Two springs, one each side of the middle, hold a robot's front bumper out. Design one of them; 1,000,000 a year. From the robot's centre, its root starts 4 mm aside and 152 ahead. There three chassis ribs, at 1.4, 5.5 and 13.5 mm along it, grip it from alternate sides over a height of 6.1. The free end presses on the bumper's smooth inner face, which has a radius of 174 about the centre, and may slide outward no further than 63 aside. The bumper moves 4 mm straight back at each knock. Each spring should push with at least 0.8 N at rest and at most 3 N at the end of travel.

A cantilever strip suits this: the ribs hold its root, its tip slides on the bumper, and no fastener is needed. I take stainless 301 spring strip, 0.4 thick and 6 wide to fill the ribs' height.

The root is 16 long, enough to pass all three ribs. After a bend of 4 mm radius a free length of 38.2 leads forward at 18 degrees as fitted. That puts the tip 12 ahead of the root and 57.6 aside, short of the limit.

From the last rib to the tip it is about 41 long, so the rate is 3 x 190,000 x 0.032 / 41³ = 0.26 N/mm. The strip is bent 6 degrees further than it sits, so fitting it deflects the tip by 4 mm and gives about 1 N. At full travel it reaches about 2.1 N. The stress at the last rib is then 2.1 x 41 / 0.16 = 540 MPa, which hard 301 bears many times. Blanking and one bend on a multi-slide make it.

The part in FreeCAD (millimetres):

```python
"""Bumper leaf, drawn as fitted on the robot's left. The origin is the start of its root, at half its width and thickness; +x runs outward, -y ahead, +z up."""

import math
import FreeCAD as App
import Part
from FreeCAD import Vector

LEAF_ROOT = 16
LEAF_LONG = 38.2
LEAF_BEND = 18
LEAF_T = 0.4
LEAF_W = 6
LEAF_R = 4


def polar(r, angle, start=Vector(0, 0, 0)):
    return start + Vector(r * math.cos(math.radians(angle)), r * math.sin(math.radians(angle)), 0)


def make_bumper_leaf():
    z = -LEAF_W / 2
    centre = Vector(LEAF_ROOT, -LEAF_R, z)

    def side(off):
        """The corner points of one side of the strip, with the middle of its bend."""
        r = LEAF_R + off
        bend_end = polar(r, 90 - LEAF_BEND, centre)
        return (
            Vector(0, off, z),
            Vector(LEAF_ROOT, off, z),
            polar(r, 90 - LEAF_BEND / 2, centre),
            bend_end,
            polar(LEAF_LONG, -LEAF_BEND, bend_end),
        )

    left, right = side(LEAF_T / 2), side(-LEAF_T / 2)
    profile = Part.Wire([
        Part.LineSegment(right[0], right[1]).toShape(),
        Part.Arc(right[1], right[2], right[3]).toShape(),
        Part.LineSegment(right[3], right[4]).toShape(),
        Part.LineSegment(right[4], left[4]).toShape(),
        Part.LineSegment(left[4], left[3]).toShape(),
        Part.Arc(left[3], left[2], left[1]).toShape(),
        Part.LineSegment(left[1], left[0]).toShape(),
        Part.LineSegment(left[0], right[0]).toShape(),
    ])
    return Part.Face(profile).extrude(Vector(0, 0, LEAF_W))


result = make_bumper_leaf()
Part.show(result)
```
